Bearing for the steel shaft of a hook-operated switch handle, where it passes through the cover. Heights are from the cover's outer face, positive outward.

- The cover is 1.5 mm sheet with a 2.5 mm bracket beneath, both with a 20.5 mm hole. The bearing also clamps the two together.
- Shaft: 14.94 mm diameter. Its head rests on the bearing at +22 mm.
- A wave washer, 22 mm outside and 0.9 mm high when working, presses on the inner end. The drive arm's upper face follows at -7.9 mm.
- The arm is pushed sideways with up to 150 x 100 / 21 = 710 N, at -29.5 mm.
- The shaft turns 82 degrees each way, for 10,000 operations, greased, indoors.
- 3,000 a year are needed, one per switch.

The side load acts 22.5 mm beyond the inner end, so the bearing needs length. It uses all the room between washer and shaft head, 29 mm. The inner end then carries 710 x 51.5 / 29 = 1,260 N. Stopped 10 mm above the cover, it would carry about 1,650 N.

C360 brass runs well on a steel shaft and cuts freely. The piece is turned from hexagon bar, 27 mm across flats, and 3 mm of the bar stays as the flange. That gives a spanner grip while the nut is tightened.

An M20 x 1.5 thread runs from 2.5 to 17 mm above the flange. The nut sits on the cover, 4 mm up, and pulls cover and bracket on to the flange. Below the thread a 17.6 mm neck gives the tool room to run out, and it is hidden in the bracket's thickness. Above the thread the outside drops to 17.6 mm again, so the nut slides on freely.

The model, in FreeCAD:

```python
"""Handle bush. z = 0 is the flange's upper face, 4 mm below the cover's outer face; z points outward."""

import math

import FreeCAD as App
import Part
from FreeCAD import Vector

DEPTH = 135
SHEET = 1.5
STRAP = 2.5
BACK = 39.5  # height of the box's back in the whole switch; it cancels out of the bush's sizes
TOP = BACK + DEPTH
PANEL_H = 9
FIELD_DEPTH = 2
FIELD_Z = TOP + PANEL_H - FIELD_DEPTH
HANDLE_Z = TOP + 32
HEX_H = 3
SHAFT_D = 15
HEAD_H = 6
GLAND_D = 20
GLAND_THREAD = 17
GLAND_FLANGE = (27, 3)
GLAND_Z = FIELD_Z - SHEET - STRAP
HEAD_Z = HANDLE_Z + HEX_H - HEAD_H


def turned(*profile):
    """A round piece from its (radius, height) corners."""
    points = [Vector(x, 0, z) for x, z in profile]
    face = Part.Face(Part.makePolygon(points + points[:1]))
    return face.revolve(Vector(0, 0, 0), Vector(0, 0, 1), 360)


GLAND_L, GLAND_NECK = HEAD_Z - GLAND_Z, (17.6, 2.5)

(flange, thick), (neck, relief), r = GLAND_FLANGE, GLAND_NECK, GLAND_D / 2
corner = flange / 2 / math.cos(math.pi / 6)
points = [Vector(corner * math.cos(i * math.pi / 3), corner * math.sin(i * math.pi / 3), 0)
          for i in range(6)]
p = Part.Face(Part.makePolygon(points + points[:1])).extrude(Vector(0, 0, -thick))
p = p.fuse(turned((0, 0), (neck / 2, 0), (neck / 2, relief), (r, relief), (r, GLAND_THREAD),
                  (neck / 2, GLAND_THREAD + r - neck / 2), (neck / 2, GLAND_L), (0, GLAND_L)))
p = p.cut(Part.makeCylinder(SHAFT_D / 2, GLAND_L + thick + 2, Vector(0, 0, -thick - 1)))

result = p.removeSplitter()
Part.show(result)
```
